The two side walls of a breaker's cradle need tying together at the top, and the same piece has to hold the control plug that the breaker slides onto. The walls are 4 mm thick with outer faces 164 mm either side of the centre line, and their top edges are free to join from the front back to a depth of 200 mm; arc gas must escape behind that. The plug hangs below on two M6 screws put in from above, 40 mm either side of centre at depth 190, and its 26 x 8 mm cable neck comes up at depth 188; a terminal panel, hung from above, comes down to the tie at depth 88 to 90, and runs from 161 mm left of centre to 264 mm right of it. Plug forces are light, the place is dry, and 500 are made a year.

A flat plate is enough: 328 x 140 mm, laser-cut from 3 mm S235, lying on both wall tops out to their outer faces. Its 140 mm of depth gives a long weld line on each wall, which keeps the walls square to each other. It also reaches ahead of the terminal panel, so the panel's foot meets steel as far as the right wall's outer face (its last 100 mm hangs free beside the cradle), and it stops where the gas must get out.

The screws have 7 mm clearance holes, which let the plug be set to the breaker before they are tightened. The neck passes a 28 x 10 mm opening with 3 mm corners, 1 mm clear all round, and 7 mm of plate remains behind it. Without folds or threads, the piece goes from the laser to the welding jig, and is zinc-plated with the cradle.

The part in CadQuery (millimetres):

```python
"""Cross frame single."""

import cadquery as cq

FRAME = 3
M6 = 6
CLEAR = 7
CASE_PITCH = 316
CASSETTE = 160
CASSETTE_WALL = 4
CROSS_FRAME = (60, 200)
BLADE_SCREWS = [(-40, 190), (40, 190)]
BLADE_NECK = (0, 188)
RED_SCREWS = [(310, 125), (450, 125)]


def extra(cases):
    """A piece for two cases is longer by one case pitch."""
    return (cases - 1) * CASE_PITCH


cases = 1

length = 2 * (CASSETTE + CASSETTE_WALL) + extra(cases)
width = CROSS_FRAME[1] - CROSS_FRAME[0]

neck = (
    cq.Workplane("XY")
    .center(*BLADE_NECK)
    .rect(28, 10)
    .extrude(FRAME)
    .edges("|Z")
    .fillet(3)
)

result = (
    cq.Workplane("XY", origin=(-CASSETTE - CASSETTE_WALL, CROSS_FRAME[0], 0))
    .box(length, width, FRAME, centered=False)
    .edges("|Z")
    .fillet(3)
    .cut(neck)
    .copyWorkplane(cq.Workplane("XY"))
    .pushPoints(BLADE_SCREWS)
    .circle(CLEAR / 2)
    .cutThruAll()
)

if cases > 1:
    result = (
        result.copyWorkplane(cq.Workplane("XY"))
        .pushPoints([(u + CASE_PITCH, y) for u, y in BLADE_SCREWS] + RED_SCREWS)
        .circle(M6 / 2)
        .cutThruAll()
    )
```
